Holds the filters in the dust chamber of a robot vacuum; the owner lifts it out to clean them. Zero is the middle of the chamber's front wall, inner face, at rim height; y runs rearward, z up; mm.

- Chamber 145 wide. Ribs at both ends carry the tray at z −19.8.
- Two rear ribs hold it forward, faces at y 44.4, up to z −5.8.
- Air rises through the filters and leaves by a port in the front wall: x 34 to 66, z −9.3 to −1.8. A foam seal, 1.5 thick, fits between tray and wall and wants a gap of about 1.
- The lid's foam presses on the tray's rim at z 0.
- Lips on the end walls, 8 long at y 22.75, have their undersides at z −2.8 and reach in to x ±71.8.
- Filters: 0.5 mesh, 2 sponge, then a 6 pleated filter, 142 x 41, with a soft rim.
- Blocked filters pull upward with 12 N.
- 60,000 a year.

All air must cross the filters, so the tray is a closed box with one way in and one way out. It is moulded in ABS, 144.5 x 43.5 x 19.8 mm, with 1.5 mm walls.

The floor has three windows of 42 x 35 mm, about 44 cm² in all. Bars 3 mm wide between them stop the mesh and sponge from sagging. The inside is slightly smaller than the pleated filter, so its soft rim seals against the walls.

The filters stack 8.5 mm high on a 1.5 mm floor. A notch in the front wall, 32 mm wide, starts 0.7 mm above them, level with the port, and is open to the rim, where the lid's foam closes it. The front wall stands 1 mm from the chamber's, as the seal wants.

On each end wall a small barb, left between two flutes, snaps 0.4 mm under a lip. It slopes below, so the tray pushes in easily, and it holds the tray down while the lid is open. Its top slopes too, at 42°, from its tip at z −3.4 up to the flute at z −2.9, so that a firm pull frees it. A square top would lock the tray in, as the 0.25 mm gap at each end leaves no room to squeeze the walls in. The shut lid still stops the tray against the filters' 12 N.

The part in CadQuery (millimetres):

```python
"""Filter tray, drawn in the robot's coordinates: the brief's zero is at x 0, y 43.5, z 65.8."""

import math

import cadquery as cq

DRAFT = 0.6
SHUT_OFF = 3  # the lean of an edge along which the mould's halves shut on each other
UNIT_FRONT = 41.5
UNIT_Z = (12.4, 63)
DUST_HALF = 72.5
CURB_Z = 65.8
OUTLET = (34, 56.5, 66, 64)
FILTER_FRONT, FILTER_REAR, FILTER_Z = UNIT_FRONT + 3, 88, 46
FILTER_Y = (FILTER_FRONT + FILTER_REAR) / 2


def filter_outline(inset):
    return (
        cq.Sketch()
        .rect(2 * (DUST_HALF - 0.25 - inset), FILTER_REAR - FILTER_FRONT - 2 * inset)
        .vertices()
        .fillet(2.5 - inset)
    )


def filter_notch():
    bottom = OUTLET[1] + 0.2
    lean = (CURB_Z - bottom) * math.tan(math.radians(SHUT_OFF))
    return (
        cq.Workplane("XZ", origin=(0, UNIT_FRONT + 6, 0))
        .polyline([
            (OUTLET[0], bottom),
            (OUTLET[2], bottom),
            (OUTLET[2] + lean, CURB_Z),
            (OUTLET[0] - lean, CURB_Z),
        ])
        .close()
        .extrude(8)
    )


def barb_reliefs():
    """A flute above and below a barb on each end wall of the filter tray; the barbs snap under the lips on the chamber's end walls.
    Their tops slope, so that a firm pull takes the tray out."""
    x, barb = DUST_HALF - 0.8, UNIT_Z[1] - 0.1
    above = [(x, barb), (x + 0.55, barb - 0.5), (x + 2, barb - 0.5), (x + 2.2, CURB_Z), (x - 0.03, CURB_Z)]
    below = [(x, barb - 2.4), (x - 0.15, FILTER_Z), (x + 2, FILTER_Z), (x + 2, barb - 0.5), (x + 0.55, barb - 0.5)]
    above_sides = (
        top.rect(160, 10)
        .extrude(CURB_Z - (barb - 0.5), taper=SHUT_OFF)
    )
    below_sides = (
        cq.Workplane("XY", origin=(0, FILTER_Y, FILTER_Z))
        .rect(160, 10)
        .extrude(barb - 0.5 - FILTER_Z, taper=DRAFT)
    )
    reliefs = []
    for flute, sides in ((above, above_sides), (below, below_sides)):
        relief = (
            cq.Workplane("XZ", origin=(0, FILTER_Y, 0))
            .polyline(flute)
            .close()
            .extrude(10, both=True)
            .intersect(sides)
        )
        reliefs += [relief, relief.mirror("YZ")]
    return reliefs


floor = FILTER_Z + 1.5
top = cq.Workplane("XY", origin=(0, FILTER_Y, CURB_Z)).workplane(invert=True)

tray = top.placeSketch(filter_outline(0)).extrude(CURB_Z - FILTER_Z, taper=DRAFT)
tray = tray.cut(
    top.placeSketch(filter_outline(1.5)).extrude(CURB_Z - floor, combine=False, taper=DRAFT)
)

windows = cq.Sketch().rarray(45, 1, 3, 1).rect(42, 35).reset().vertices().fillet(3)
tray = tray.cut(
    cq.Workplane("XY", origin=(0, FILTER_Y, FILTER_Z))
    .placeSketch(windows)
    .extrude(floor - FILTER_Z)
)

for relief in barb_reliefs():
    tray = tray.cut(relief)

result = tray.cut(filter_notch())
```
